This end cover closes the core of a small rolling robot and carries its battery, a pouch cell 30 × 20 × 7 mm that is taken off for charging and held by tape 13 mm wide and 24 mm long. From the core's axis and middle plane, it stands in four 7 mm round seats at height 9.5 mm, centred on (21.2, 7.5) and its quarter turns, where M2 screws come up from behind to a height of 13 mm; it covers a circuit board of 24.7 mm radius, cut off at x = 22.3 and open to its rim in a notch 7.2 mm wide in line with each seat, whose screw heads reach 32.2 mm and whose sockets' pins reach 32.9 mm, and a pin header's solder joints at the rim, at 75°. Nothing may stand higher than 40 mm or further than 40 mm from the axis, no screw should show on the face, and five are needed a year.

Screws from behind need threads in the cover, so each of its four 6.4 mm legs takes a threaded insert in a 3 mm hole, 6 mm deep. The face stays unbroken. The legs stand 0.3 mm clear all round in their seats, and pass through the board's notches with 0.4 mm to spare.

The plate is 1.6 mm thick with its outer face at 35 mm, which leaves 1.2 mm over the board's screw heads and 0.5 mm over its sockets' pins. A skirt 1.2 mm thick and 2.4 mm deep stiffens the edge and is cut away at the header's solder joints.

One side of the outline is flat at x = 24.5. From it a 1.6 mm wall drops to 11 mm height and gives the tape a full seat, 0.6 mm clear of the board's edge. The wall turns the lower corner, which stiffens it. The cell's leads slip into an eye of 5 × 3.6 mm through a 1.8 mm slit, so they lift out with the cell.

Powder-printed PA12 makes long legs, wall and eye in one piece.

The model, in CadQuery:

```python
"""Face plate."""

import math
import cadquery as cq

SHELL_W = 70
SERVO_EAR_T = 2.5
SERVO_UP = 6.8
SERVO_COLLAR_H = 4
SPLINE_H = 3
SPLINE_L = 2.6
SPLINE_TOP = SERVO_UP + SERVO_COLLAR_H + SPLINE_H
SPOOL_W = 3.6
EAR_Z = SPLINE_TOP - SPLINE_L + SPOOL_W / 2
DECK_Z = EAR_Z - SERVO_EAR_T
TIE_AT = (21.2, 7.5)
BOSS_D = 6.4
LEG_SUNK = 1
LEAD_IN = 0.3
PLATE_R = 26.5
PLATE_TIP = (8.6, -31)
FLAT_X, FLAT_LOW, FLAT_HIGH = 24.5, -22, 17.6
FLAT_CORNER_R = 1.8
PLATE_Z = SHELL_W / 2
PLATE_T, PLATE_EDGE_R = 1.6, 0.8
SKIRT_T, SKIRT_H = 1.2, 2.4
SEAT_Z = DECK_Z + 0.5  # far edge of the battery seat
SEAT_RETURN = 16  # the seat's wall runs on round its corner to this x
LEAD_EYE_AT, LEAD_EYE, LEAD_SLIT = (-18.8, 13.8), (5, 3.6), 1.8  # the cell's leads slip into this eye through a slit
INSERT_D = 3
INSERT_HOLE_L = 6
HEADER_A, HEADER_R = 75, 24.4
HEADER_BACK = 1.5
HEADER_TAB = (HEADER_R + HEADER_BACK + 0.3, 17)


def ties(z=0):
    """A workplane at z with the four tie points on it."""
    x, y = TIE_AT
    return cq.Workplane("XY", origin=(0, 0, z)).pushPoints([(x, y), (-y, x), (-x, -y), (y, -x)])


def plate_outline(z):
    """Round on one side, with a tangent to the point and a slant up to the battery's flat."""
    tip_x, tip_y = PLATE_TIP
    angle = math.atan2(tip_y, tip_x) - math.acos(PLATE_R / math.hypot(tip_x, tip_y))
    tangent = (PLATE_R * math.cos(angle), PLATE_R * math.sin(angle))
    shoulder = (math.sqrt(PLATE_R**2 - FLAT_HIGH**2), FLAT_HIGH)
    return (
        cq.Workplane("XY", origin=(0, 0, z))
        .moveTo(*shoulder)
        .threePointArc((-PLATE_R, 0), tangent)
        .lineTo(*PLATE_TIP)
        .lineTo(FLAT_X, FLAT_LOW)
        .lineTo(FLAT_X, FLAT_HIGH - FLAT_CORNER_R)
        .tangentArcPoint((-FLAT_CORNER_R, FLAT_CORNER_R))
        .close()
    )


def rim(thickness, z, height):
    """A wall that follows the plate's outline on the inside."""
    inside = plate_outline(z).offset2D(-thickness).extrude(height)
    return plate_outline(z).extrude(height).cut(inside)


def plate():
    """An end plate with a low skirt, on four legs that stand on the frame."""
    inner_z = PLATE_Z - PLATE_T
    leg_z = DECK_Z - LEG_SUNK
    legs = ties(leg_z).circle(BOSS_D / 2).extrude(inner_z - leg_z)
    return (
        plate_outline(inner_z)
        .extrude(PLATE_T)
        .faces(">Z")
        .edges()
        .fillet(PLATE_EDGE_R)
        .union(rim(SKIRT_T, inner_z - SKIRT_H, SKIRT_H))
        .union(legs)
        .faces("<Z")
        .edges()
        .chamfer(LEAD_IN)
    )


# the battery's seat
seat_h = PLATE_Z - PLATE_T - SEAT_Z
seat_ends = (
    cq.Workplane("XY", origin=(0, 0, SEAT_Z))
    .pushPoints([(FLAT_X - PLATE_T - PLATE_R, PLATE_R), (SEAT_RETURN - PLATE_R, -PLATE_R)])
    .rect(2 * PLATE_R, 2 * PLATE_R)
    .extrude(seat_h)
)
seat = rim(PLATE_T, SEAT_Z, seat_h).cut(seat_ends)

eye_y, eye_z = LEAD_EYE_AT
lead_eye = cq.Workplane("XY", origin=(FLAT_X, eye_y, eye_z)).box(2 * PLATE_T, *LEAD_EYE)
lead_slit = cq.Workplane("XY", origin=(FLAT_X, eye_y, eye_z - LEAD_EYE[1])).box(
    2 * PLATE_T, LEAD_SLIT, LEAD_EYE[1], centered=(True, True, False)
)

# room for the header's solder joints
header_room = (
    cq.Workplane("XY", origin=(HEADER_R + 1, 0, PLATE_Z - PLATE_T - SKIRT_H))
    .box(6, HEADER_TAB[1], SKIRT_H, centered=(True, True, False))
    .rotate((0, 0, 0), (0, 0, 1), HEADER_A)
)

insert_holes = ties(DECK_Z - LEG_SUNK).circle(INSERT_D / 2).extrude(INSERT_HOLE_L)

result = (
    plate()
    .union(seat)
    .cut(lead_eye)
    .cut(lead_slit)
    .cut(header_room)
    .cut(insert_holes)
)
```
